This turning housing joins a welding arm's waist reducer to the turntable and encloses a greased gear pair. Origin: waist axis at floor level; x forward, z up.

- Turntable: z 208; ten M10 on 320, every 30° from 15°, omitting 165° and 195°; 10 mm dowels at y ±160.
- Reducer, from below: seat z 110, pilot 182, flange 222, eight M10 on 204 from 22.5°.
- Gear: 147 across, z 146–162; its bearing, 100 outside, z 166–176.
- Motor, from above: x −94.5, z 196, pilot 110, four M8 on 145; 48 mm pinion.
- Fixed tube, 50 across; seal 65 x 8 below z 196.
- At z 196: M4 at x 60 and 100, y ±67; M5 at x 26, y ±31.
- Fixed rim below: radius 186.5, top z 134; a 6 mm slot in its top, at x 0 on the +y side, takes the pin that zeroes the waist.
- Fixed box behind: outside radius 186.5, top z 168.
- Rear stop nose: z 170–190, inward to radius 187; travel ±172°. It pushes 5.2 kN, 35 kN in a crash.
- IP54; 300 yearly.

One casting has to hold reducer, gear bearing, seal and motor true to one another, so I sand-cast it in A356 and mill it from both sides. A core forms the well in its top.

The reducer's pilot and the gear bearing's seat are bored from below. Motor face, seal and plug threads share one level at z 196, 12 mm under the turntable face. A 58 mm well lets the pinion down to its gear. The reducer's M10 threads are 20 mm deep, two diameters, because they are in aluminium.

The skirt has a radius of 183 mm and starts at z 136, 2 mm above the fixed rim. Its wall is about 7 mm at the lower edge. It passes the stop's tip by about 3 mm. A lug at the front, 28 mm wide, reaches radius 199 and meets the nose over 18 mm of its height; the skirt is thickened behind it. A sunk nipple in the skirt feeds grease to the gears.

CAD program (CadQuery, mm):

```python
"""Waist drum."""

import math
import cadquery as cq

X, Y, Z = cq.Vector(1, 0, 0), cq.Vector(0, 1, 0), cq.Vector(0, 0, 1)
DRAFT = 1.2  # degrees, on all castings
STOCK = 3  # machining allowance
LEAD = 0.5  # lead-in of seats and spigots; other cut edges are broken 0.3, by chamfer mill, tumbler or brush, and by hand where these don't reach
SLIDE = 0.01  # H7: the gear bearing's outer ring slides in its seat
PITCH = {3: 0.5, 4: 0.7, 5: 0.8, 6: 1, 8: 1.25, 10: 1.5, 12: 1.75}
CLEAR = {3: 3.4, 4: 4.5, 5: 5.5, 6: 6.6, 8: 9, 10: 11, 12: 13.5}
DRILL_POINT = 140
CORD, SQUEEZE = 2.5, 0.8  # O-rings; they are pressed to this share of their thickness
ZERO_PIN = 6


def on(at, way):
    """The plane through at that looks along way."""
    return cq.Plane(origin=at, xDir=Y if abs(way.x) > 0.99 else X, normal=way)


def ring(at, pcd, n, start=0):
    """Points on a level pitch circle about at."""
    angles = [math.radians(start + 360 * k / n) for k in range(n)]
    return [cq.Vector(at) + cq.Vector(pcd / 2 * math.cos(a), pcd / 2 * math.sin(a), 0) for a in angles]


def corner_arcs(points):
    """For each corner (x, y) or (x, y, radius) of a closed outline: where its arc starts, passes and ends."""
    out = []
    for k, p in enumerate(points):
        here = cq.Vector(p[0], p[1], 0)
        if len(p) < 3 or not p[2]:
            out.append((here,))
            continue
        a, b = ((cq.Vector(q[0], q[1], 0) - here).normalized() for q in (points[k - 1], points[(k + 1) % len(points)]))
        half = math.acos(a.dot(b)) / 2
        out.append((here + a * (p[2] / math.tan(half)), here + (a + b).normalized() * (p[2] / math.sin(half) - p[2]), here + b * (p[2] / math.tan(half))))
    return out


def outline(plane, points):
    """A closed wire on plane from its corners, (x, y) or (x, y, radius)."""
    arcs = corner_arcs(points)
    wire = cq.Workplane(plane).moveTo(arcs[0][-1].x, arcs[0][-1].y)
    for before, arc in zip(arcs, arcs[1:] + arcs[:1]):
        if (arc[0] - before[-1]).Length > 1e-5:
            wire = wire.lineTo(arc[0].x, arc[0].y)
        if len(arc) == 3:
            wire = wire.threePointArc((arc[1].x, arc[1].y), (arc[2].x, arc[2].y))
    return wire.close()


def oblong(x0, x1, y0, y1, r=0):
    return [(x0, y0, r), (x1, y0, r), (x1, y1, r), (x0, y1, r)]


def prism(plane, points, height):
    """The outline on plane, raised along its normal; with draft it narrows on the way."""
    return outline(plane, points).extrude(height, taper=DRAFT)


def spun(points, plane=cq.Plane.XY()):
    """The outline (radius, height) revolved about the plane's normal."""
    section = cq.Plane(origin=plane.origin, xDir=plane.xDir, normal=-plane.yDir)
    return outline(section, points).revolve(360, (0, 0, 0), (0, 1, 0))


def lean(length):
    return length * math.tan(math.radians(DRAFT))


def pocket(way, at, w, h, r, deep):
    """A milled face or pocket: its floor's middle lies at at, and it is open toward way."""
    return outline(on(at, way), oblong(-w / 2, w / 2, -h / 2, h / 2, r)).extrude(deep, clean=False)


def bored(way, at, d, deep):
    return cq.Workplane(on(at, way)).circle(d / 2).extrude(deep)


def seat(way, at, d, deep):
    """A bore for a fit, with a lead-in."""
    return spun([(0, 0), (d / 2, 0), (d / 2, deep - LEAD), (d / 2 + LEAD, deep), (0, deep)], on(at, way))


def ring_recess(way, face, d):
    """Room for an O-ring, d across, in the face that it seals."""
    return bored(way, face - way * (SQUEEZE * CORD), d, SQUEEZE * CORD)


def drilled(way, points, d, depth, above=0, core=0, further=0):
    """Holes whose mouths lie at points and look along way; the core drill may go further than d does."""
    core = core or d
    tip = core / 2 / math.tan(math.radians(DRILL_POINT / 2))
    step = [(core / 2, -depth - further), (core / 2, -depth)] if further else []
    shape = [(0, -depth - further - tip), *step, (d / 2, -depth), (d / 2, above + 0.01), (0, above + 0.01)]
    return cq.Workplane().newObject([spun(shape, on(p, way)).val() for p in points])


def tapped(way, points, m, depth, pitch=0, above=0):
    pitch = pitch or PITCH[m]
    return drilled(way, points, m, depth, above, round(m - pitch + 0.01, 1), 3 * pitch)


def reamed(way, points, d, depth):
    return drilled(way, points, d, depth, core=round(d - 0.2, 1), further=2)


def spotted(way, points, d, above=5):
    """Spot faces or counterbores whose floors lie at points."""
    return cq.Workplane().newObject([bored(way, p, d, above + 0.01).val() for p in points])


# AC servo motor
MOTOR_PCD, MOTOR_SCREW, MOTOR_PILOT = 145, 8, 110

# Reducer with its own output bearing
RV_FLANGE_D, RV_BODY_D, RV_PCD, RV_N, RV_SCREW = 222, 182, 204, 8, 10
RV_OUT = 46

DRUM_TOP = 134
CARRIER_Z = 64
WAIST_TUBE_D = 50
SKIRT_R, SKIRT_Z, TABLE_Z = 183, DRUM_TOP + 2, 208
WAIST_SEAT = CARRIER_Z + RV_OUT
GEAR_MODULE, GEAR_TEETH, PINION_TEETH = 1.5, 96, 30
WAIST_MOTOR = cq.Vector(-GEAR_MODULE * (GEAR_TEETH + PINION_TEETH) / 2, 0, 196)
GEAR_ROOF, GEAR_BEARING, GEAR_BEARING_Z = 165, (80, 100, 10), 166
WAIST_SEAL = (WAIST_TUBE_D, 65, 8)
LUG_R, LUG_Z, LUG_W, BROW_Z, BROW_W = 199, 172, 28, 193, 88
TABLE_SCREWS = [p for p in ring((0, 0, TABLE_Z), 320, 12, 15) if p.x > -140]
TABLE_DOWELS = [(0, y, TABLE_Z) for y in (-160, 160)]
WAIST_BLOCKS_X, WAIST_BLOCK_PITCH = (60, 100), 134  # the plug blocks for power and for signals
POST_SCREWS = [(26, y, WAIST_MOTOR.z) for y in (-31, 31)]  # of the post that holds the cables over the axis
DRUM_INLET = cq.Vector(0, SKIRT_R - 9, GEAR_ROOF - 7)  # the nipple is sunk, to pass the rear box
DRUM_CUTS = {
    "top": pocket(Z, (8, 0, TABLE_Z), 2 * LUG_R, 2 * SKIRT_R + 14, 0, 8),
    "motor pad": pocket(Z, (-24, 0, WAIST_MOTOR.z), 282, 140, 10, TABLE_Z - WAIST_MOTOR.z),
    "plug block pad": pocket(Z, (sum(WAIST_BLOCKS_X) / 2, 0, WAIST_MOTOR.z), 74, WAIST_BLOCK_PITCH + 20, 10, TABLE_Z - WAIST_MOTOR.z),
    "motor ring recess": ring_recess(Z, WAIST_MOTOR, MOTOR_PILOT + 7),
    "motor pilot": seat(Z, WAIST_MOTOR - Z * 7, MOTOR_PILOT, 7 - SQUEEZE * CORD),
    "pinion well": bored(Z, (WAIST_MOTOR.x, 0, 129), 58, WAIST_MOTOR.z - 136),
    "seal seat": seat(Z, (0, 0, WAIST_MOTOR.z - WAIST_SEAL[2] - LEAD), WAIST_SEAL[1], WAIST_SEAL[2] + LEAD),
    "tube way": bored(Z, (0, 0, WAIST_MOTOR.z - WAIST_SEAL[2] - 12), WAIST_TUBE_D + 4, 12),
    "motor screws": tapped(Z, ring(WAIST_MOTOR, MOTOR_PCD, 4, 45), MOTOR_SCREW, 16),
    "plug block screws": tapped(Z, [(x, s * WAIST_BLOCK_PITCH / 2, WAIST_MOTOR.z) for x in WAIST_BLOCKS_X for s in (-1, 1)], 4, 11),
    "post screws": tapped(Z, POST_SCREWS, 5, 10.5),
    "table screws": drilled(Z, TABLE_SCREWS, CLEAR[10], 20),
    "dowels": reamed(Z, TABLE_DOWELS, 9.97, 12),
    "reducer face": bored(-Z, (0, 0, WAIST_SEAT), 236, 5),
    "reducer seat": seat(-Z, (0, 0, WAIST_SEAT + 20), RV_BODY_D, 20),
    "bearing seat": seat(-Z, (0, 0, GEAR_BEARING_Z + GEAR_BEARING[2]), GEAR_BEARING[1] + SLIDE, GEAR_BEARING_Z + GEAR_BEARING[2] - GEAR_ROOF),
    "bearing relief": bored(-Z, (0, 0, GEAR_BEARING_Z + GEAR_BEARING[2] + 1), GEAR_BEARING[1] - 6, 1),
    "reducer screws": tapped(-Z, ring((0, 0, WAIST_SEAT), RV_PCD, RV_N, 180 / RV_N), RV_SCREW, 20),
    "table screw seats": spotted(-Z, [p - Z * 16 for p in TABLE_SCREWS], 18),
    "zero slot": pocket(-Z, (0, SKIRT_R - 1, SKIRT_Z + 8), ZERO_PIN, 20, ZERO_PIN / 2, 8),
    # a seat with an M10 x 1 thread, for a nipple or a plug, and the drilling behind it
    "grease inlet seat": spotted(Y, [DRUM_INLET], 18, 11),
    "grease inlet": tapped(Y, [DRUM_INLET], 10, 10, 1),
    "grease inlet way": drilled(Y, [DRUM_INLET], 9, 98),
    "brow threads": tapped(X, [(LUG_R, y, BROW_Z + 6) for y in (-13, 13)], 4, 8, above=1),
}

top, low, pad = TABLE_Z + STOCK, WAIST_SEAT - STOCK, WAIST_MOTOR.z + STOCK
hub, bore = RV_FLANGE_D / 2 + 4, RV_BODY_D / 2 - STOCK

body = spun([(0, GEAR_ROOF), (78, GEAR_ROOF, 3), (79, WAIST_SEAT + 17), (bore - 0.2, WAIST_SEAT + 17, 3), (bore + 0.4, low), (hub, low), (hub + 2, 170, 8), (146, 190, 8), (SKIRT_R - 8.5, 190, 4),
             (SKIRT_R - 7, SKIRT_Z), (SKIRT_R, SKIRT_Z), (SKIRT_R + lean(top - SKIRT_Z), top), (143, top), (142, 204, 6), (112, 182, 8), (0, 182)])
body = body.union(prism(on((0, 0, 178), Z), [(-165, -69, 8), (-26, -69, 8), (-22, -44, 10), (42, -44, 20), (42, 44, 20), (-22, 44, 10), (-26, 69, 8), (-165, 69, 8)], pad - 178))
for s in (-1, 1):
    body = body.union(prism(on((0, s * WAIST_BLOCK_PITCH / 2, 178), Z), oblong(WAIST_BLOCKS_X[0] - 14, WAIST_BLOCKS_X[1] + 12, -8, 8, 6), pad - 178))

# rib for the grease inlet
rib = prism(on((0, 0, 192), -Z), oblong(-14, 14, 2 - SKIRT_R, -hub + 3, 2), 205 - DRUM_INLET.z)
body = body.union(rib.cut(spun([(0, 180), (112, 180), (142, 202), (0, 202)])))

# metal under the motor's outer screws
body = body.union(prism(on((0, 0, 192), -Z), oblong(-163, -100, -66, 66, 12), 20))

well = spun([(0, 122), (37, 122, 8), (38.5, 180), (0, 180)], on((WAIST_MOTOR.x, 0, 0), Z))
body = body.union(well.cut(bored(Z, (0, 0, 100), 2 * bore + 8, 100)))

body = body.union(prism(on((0, 0, top), -Z), [(SKIRT_R - 12, -BROW_W / 2), (LUG_R - 3, -BROW_W / 2, 5), (LUG_R + 2, 0, 150), (LUG_R - 3, BROW_W / 2, 5), (SKIRT_R - 12, BROW_W / 2)], top - BROW_Z))
body = body.union(prism(on((0, 0, BROW_Z + 2), -Z), oblong(SKIRT_R - 4, LUG_R, -LUG_W / 2, LUG_W / 2, 2), BROW_Z + 2 - LUG_Z))
body = body.union(prism(on((0, 0, BROW_Z), -Z), oblong(SKIRT_R - 18, SKIRT_R - 4, -LUG_W, LUG_W, 4), BROW_Z + 4 - LUG_Z))  # the skirt is thick behind the lug

for feature in DRUM_CUTS.values():
    body = body.cut(feature, clean=False)

result = body
```
